A carriage on top of a beam is driven by a belt that runs underneath it. Two of these pieces, one on each side, join the carriage's upper plate to a lower cross plate. Datum: the middle of the top edge, in mm.

- Upper plate: edge 145 long and 20 thick. M6 threads, 13 deep, at 0 and ±66 along; 5 mm dowels at ±33; all 10 below the datum.
- Cross plate: edge 97 long and 16.6 thick, its underside 90 below the datum. M6 threads, 13 deep, at ±22.5 and a 5 mm dowel at 0, all 83.5 below the datum.
- Each dowel stands 6 out of its plate's edge.
- Rollers turn 4 from the inner face.
- A bracket under the beam may stand just beyond the cross plate's end.
- Belt pull: 400 N along the travel, 79 below the datum.
- Outer face free of projections. 400 a year.

The belt pulls 69 mm below the upper screw line, so the pair carries 400 × 0.069 = 28 N m, about 14 N m each. That acts in the plane of the plate, where it is very stiff. The fixings set the thickness, not the load.

I mill it from 15 mm aluminium plate. A 6.5 mm counterbore sinks the M6 heads and leaves 8.5 mm under them. An M6 x 20 screw then enters 11.5 mm of the 13 mm thread. The dowel holes are blind from the inner face, so they do not show outside.

The top is 145 mm long to match the upper plate. From 51 mm down it tapers to the cross plate's 97 mm, which keeps the lower corners away from the bracket. One upper dowel sits in a round hole and locates; the other has a short slot along their line, so hole-spacing errors do not force the joint.

The part in OpenSCAD (millimetres):

```openscad
// Side plate. z = 0 is the inner face and y = 0 the top edge.

$fn = 96;
eps = 0.01;

// M6 screws
CLEARANCE = 6.6;
COUNTERBORE = 10.5;
DRILL_POINT = 118;
LEAD_IN = 0.4;
DOWEL_D = 5;
DOWEL_REAMED = 6.5;
DOWEL_DRILL = 4.8;
DOWEL_DRILLED = 7.5;
DOWEL_SLOT_W = DOWEL_D + 0.04;  // width +-0.02; one dowel of a pair locates, and the other clocks the piece in a slot along their line
DOWEL_SLOT_L = 6;
PLATE_L = 145;
PLATE_T = 20;
SIDE_T = 15;
SIDE_H = 90;
SIDE_STRAIGHT = 51;
SIDE_SCREW_Y = 66;
SIDE_SCREW_SINK = 6.5;
SIDE_DOWEL_Y = 33;
CROSS_L = 97;
CROSS_SCREW_Y = 22.5;
CROSS_SCREW_Z = 6.5;
SIDES = [-1, 1];

function point_length(d) = d / 2 / tan(DRILL_POINT / 2);

module hole(d, depth) {
    translate([0, 0, -depth])
        cylinder(d = d, h = depth + eps);
}

module drilled_hole(d, depth) {
    rotate_extrude()
        polygon([
            [0, -depth - point_length(d)],
            [d / 2, -depth],
            [d / 2, eps],
            [0, eps]
        ]);
}

module mouth(d, size = LEAD_IN) {
    translate([0, 0, -size])
        cylinder(r1 = d / 2, r2 = d / 2 + size + eps, h = size + eps);
}

module dowel_hole(reamed = DOWEL_REAMED) {
    drilled_hole(DOWEL_DRILL, DOWEL_DRILLED);
    hole(DOWEL_D, reamed);
    mouth(DOWEL_D);
}

module slot_ends() {
    hull()
        for (s = SIDES)
            translate([s * (DOWEL_SLOT_L - DOWEL_SLOT_W) / 2, 0, 0])
                children();
}

// Opens a dowel hole to a slot along x.
module dowel_slot() {
    slot_ends() hole(DOWEL_SLOT_W, DOWEL_REAMED);
    slot_ends() mouth(DOWEL_SLOT_W);
}

module counterbored_hole(sink, depth) {
    hole(CLEARANCE, depth + eps);
    hole(COUNTERBORE, sink);
}

SIDE_OUTLINE = [
    [PLATE_L / 2, 0],
    [-PLATE_L / 2, 0],
    [-PLATE_L / 2, -SIDE_STRAIGHT],
    [-CROSS_L / 2, -SIDE_H],
    [CROSS_L / 2, -SIDE_H],
    [PLATE_L / 2, -SIDE_STRAIGHT]
];
SIDE_SCREWS = concat(
    [for (k = [-1, 0, 1]) [k * SIDE_SCREW_Y, -PLATE_T / 2]],
    [for (s = SIDES) [s * CROSS_SCREW_Y, CROSS_SCREW_Z - SIDE_H]]
);
SIDE_DOWELS = concat(
    [for (s = SIDES) [s * SIDE_DOWEL_Y, -PLATE_T / 2]],
    [[0, CROSS_SCREW_Z - SIDE_H]]
);
SIDE_DOWEL_SLOT = SIDE_DOWELS[1];

difference() {
    linear_extrude(SIDE_T)
        polygon(SIDE_OUTLINE);
    for (p = SIDE_SCREWS)
        translate([p[0], p[1], SIDE_T])
            counterbored_hole(SIDE_SCREW_SINK, SIDE_T);
    for (p = SIDE_DOWELS)
        translate(p)
            rotate([180, 0, 0])
                dowel_hole();
    translate(SIDE_DOWEL_SLOT)
        rotate([180, 0, 0])
            dowel_slot();
}
```
